When a 600 V switch opens under load, a row of six plates over each of its three poles has to pull in the arc, split it and cool it; all are alike, and 10,800 are needed a year. Each plate stands between two insulating sides, 2 mm thick and 36 mm apart, whose slots of 2.3 x 25.2 mm are centred 133 mm from the switch shaft, with the next plate 4° further round, and there is room from 90 to 170 mm from the shaft. A pair of blades, 16 mm wide over both and ending 128 mm from the shaft, sweeps through the row at every operation, a few thousand times, and must not touch the plates or shake them loose.

An arc is drawn toward steel, so the plates are DC01, 2 mm thick. At 10,800 a year a blanking tool pays, and zinc plating follows.

The plate is 36 x 54 mm and reaches from 106 to 160 mm from the shaft. A notch 20 mm wide, open at the inner end, lets the blades through with 2 mm on each side. Its straight part runs to 133 mm, beyond the blades' ends at 128. From there it narrows to a rounded V, which leads the arc off the copper and into the steel. Legs of 8 mm remain beside the notch.

A tab 24 mm long on each side passes through the insulating wall. It is blanked 1.75 mm longer than the wall is thick, then staked to a head 28 mm long. That is more than the slot's 25.2 mm, so the plate can't work out, and it ties the two sides together without screws.

The model, in OpenSCAD:

```openscad
// Arc plate, drawn about its middle, which stands 133 mm from the switch shaft; the shaft lies toward -Y.

$fn = 96;

SHEET = 2;
CHUTE_W = 36;
ARC_T = 2;
ARC_TAB = 24;

staked = true;

span = CHUTE_W + 2 * SHEET;
head = 1.5;
spread = 4;

module outline(points, radius = 0) {
    offset(r = radius)
        offset(delta = -radius)
            polygon(points);
}

module plate() {
    linear_extrude(ARC_T, center = true)
        difference() {
            union() {
                offset(r = 2)
                    square([CHUTE_W - 2 * 2, 54 - 2 * 2], center = true);
                if (staked) {
                    // the tabs run into the middle of their staked heads
                    square([span + head, ARC_TAB], center = true);
                    for (side = [-1, 1])
                        translate([side * (span + head) / 2, 0])
                            square([head, ARC_TAB + spread], center = true);
                } else {
                    square([span + 2 * head * (1 + spread / ARC_TAB), ARC_TAB], center = true);
                }
            }
            outline([[-10, -30], [10, -30], [10, 1], [0, 14], [-10, 1]], 2);
        }
}

plate();
```
